A tension spring takes part of the weight of our robot's vertical tool head. I need the post that its lower hook hangs on, 200 a year.

The post stands out sideways from the edge of the head's aluminium plate, which is 8 mm thick. Measured from that edge, the spring's axis lies 8 mm out. The spring is 9 mm outside, of 1.2 mm wire. It pulls upward, leaning 4 to 6 degrees toward the plate's back as the head travels 100 mm.

Count on 50 N, the whole weight of the heaviest head. The hook must not wander off or rub its way along the post, and a fitter should be able to change the post with ordinary tools. The machine works indoors.

A turned post in stainless 303 needs no plating that a moving hook would wear through, and bar stock suits 200 pieces.

The body is 8 mm across, the full thickness of the plate's edge, so its shoulder seats as widely as it can. An M4 stud 8 mm long screws into the edge. A 3 mm relief behind the thread lets the shoulder pull up flat. Even if the shoulder carried nothing, the relief's inner end, 1.2 mm deep, would see 50 x 9.2 = 460 N mm, or 174 MPa.

The hook sits on a 5 mm neck that runs from 3 to 13 mm, centred on the spring's axis. Its 10 mm width leaves the 9 mm coils 0.5 mm each side, and the 8 mm collars stop the hook from coming off. But the hook itself is only 1.2 mm wide, so on a plain neck it could rub its way 4.4 mm to either side of the middle. Against the outer collar it would load the relief, reckoned as above, with 50 x 13.6 = 680 N mm, or about 256 MPa, and annealed 303 yields at roughly 240 MPa. So the neck has a round-bottomed groove for the wire, 0.7 mm in radius and 0.5 mm deep, with its middle 8 mm from the shoulder. In it the wire has less than 0.1 mm of play each way. The 4 mm core under the groove is thicker than the relief and lies right at the load. The outer collar is 3 mm long and has two flats, 7 mm across, for a spanner. The ends are chamfered 0.5 mm.

The part in CadQuery (millimetres):

```python
"""Lower spring post."""

import cadquery as cq

SIDES = (-1, 1)

HEAD = (-151, 230, 321)
HEAD_PLATE_X = (-71, 42)
BALANCE_X = -230
POST_D, POST_NECK, POST_GROOVE, POST_END, POST_FLATS, POST_STUD = 8, 5, 10, 3, 7, 8
POST_THREAD, POST_RELIEF, POST_CHAMFER = 4, (3, 1.2), 0.5
HOOK_GROOVE = (0.7, 0.5)  # radius, depth: keeps the hook's 1.2 wire on the spring's axis

middle = HEAD[0] + HEAD_PLATE_X[0] - BALANCE_X
low, high = middle - POST_GROOVE / 2, middle + POST_GROOVE / 2

post = (
    cq.Workplane("XY", origin=(0, 0, -POST_STUD))
    .circle(POST_THREAD / 2)
    .extrude(POST_STUD - POST_RELIEF[1])
    .faces(">Z")
    .workplane()
    .circle(POST_RELIEF[0] / 2)
    .extrude(POST_RELIEF[1])
    .faces(">Z")
    .workplane()
    .circle(POST_D / 2)
    .extrude(low)
    .faces(">Z")
    .workplane()
    .circle(POST_NECK / 2)
    .extrude(high - low)
    .faces(">Z")
    .workplane()
    .circle(POST_D / 2)
    .extrude(POST_END)
    .faces("<Z or >Z")
    .edges()
    .chamfer(POST_CHAMFER)
)

# spanner flats
flats = (
    cq.Workplane("XY", origin=(0, 0, high))
    .pushPoints([(0, side * POST_FLATS * 3 / 4) for side in SIDES])
    .rect(2 * POST_FLATS, POST_FLATS / 2)
    .extrude(POST_END)
)

radius, deep = HOOK_GROOVE
hook_groove = (
    cq.Workplane("XZ")
    .moveTo(POST_NECK / 2 - deep + radius, (low + high) / 2)
    .circle(radius)
    .revolve(360, (0, 0, 0), (0, 1, 0))
)

result = post.cut(flats).cut(hook_groove)
```
